Each of these holds a 30 mm aluminium tube, of 1 mm wall, up against a mating half. The mating half lies at least 1 mm above the tube's axis and has M4 threads 20 mm to either side of it. Eight of the ten on an aircraft hold lift motors, two to a motor and 38 mm apart along the tube; a motor pulls up with 125 N and twists with 3.1 N m, so each sees about 63 N of pull and 82 N sideways. The other two close a slit tube onto a spigot. A cover around the motors leaves 17.8 mm below the tube's axis. They work outdoors, with vibration, and 2,000 are needed a year.

The cap is a short saddle that must fit the tube closely and keep its screws tight under vibration. I mill it from 6061-T6, 10 mm thick and 50 wide, and anodise it.

The bore has the tube's 15 mm radius. The outside is 17.5 mm, so the crown is 2.5 mm thick and stays 0.3 mm inside the cover. Half of 63 N over 2.5 x 10 mm is 1.3 MPa of tension. Each screw also pulls 3.75 mm outside the middle of the strap, and 31.5 N x 3.75 mm over a section modulus of 10.4 mm³ adds 11 MPa of bending. That makes about 13 MPa, so the screws' preload governs, not the flight load.

By the same sum every 100 N of preload in a screw makes 40 MPa, and 6061-T6 yields at about 276 MPa. I therefore limit each screw to 500 N, which makes 200 MPa and is still some 16 times its share of the pull. That is about 0.4 N m on an M4; the usual 2 N m or more would bend the crown for good. So light a preload doesn't keep a screw from turning under vibration, so the threads need threadlocker or a locking patch. A patch's own drag comes on top of the 0.4 N m: I measure it as the screw runs in, and add it.

The cap stops 1 mm short of the tube's axis. At least 2 mm therefore stays open between the halves, and the screws squeeze the tube rather than close metal on metal.

The ears are 9 mm deep, with 4.5 mm clearance holes at ±20 mm. A 3.5 mm fillet joins each ear to the crown, where the strap bends.

The part in build123d (millimetres):

```python
"""Clamp cap. The tube's axis is z, and -y is down. A bore of 4 would make a mating half instead, whose 4 mm holes stand for M4 threads, with one more hole through its crown."""

from build123d import *

HANDS = (1, -1)  # left, right
BOOM_D = 30
CLAMP_U, CLAMP_WIDE, CLAMP_THICK, CLAMP_R, CLAMP_EAR, CLAMP_GAP = 20, 50, 10, 17.5, 10, 1
SADDLE_R = 19.5
SADDLE_TOP = 19
bore = 4.5

saddle = bore == 4
with BuildPart() as clamp:
    with BuildSketch() as outline:
        Circle(SADDLE_R if saddle else CLAMP_R)
        Rectangle(CLAMP_WIDE, 2 * SADDLE_TOP, mode=Mode.INTERSECT)
        Rectangle(CLAMP_WIDE, 2 * CLAMP_EAR)
        Circle(BOOM_D / 2, mode=Mode.SUBTRACT)
        split(bisect_by=Plane.XZ.offset(CLAMP_GAP))
        fillet([v for v in outline.vertices() if abs(v.Y + CLAMP_EAR) < 0.01 and abs(v.X) < CLAMP_R], 3.5)
    extrude(amount=CLAMP_THICK)
    with BuildSketch(Plane.XZ):
        with Locations([(h * CLAMP_U, CLAMP_THICK / 2) for h in HANDS]):
            Circle(bore / 2)
        if saddle:
            with Locations((0, CLAMP_THICK / 2)):
                Circle(2.25)
    extrude(amount=SADDLE_R, mode=Mode.SUBTRACT)

result = clamp.part
```
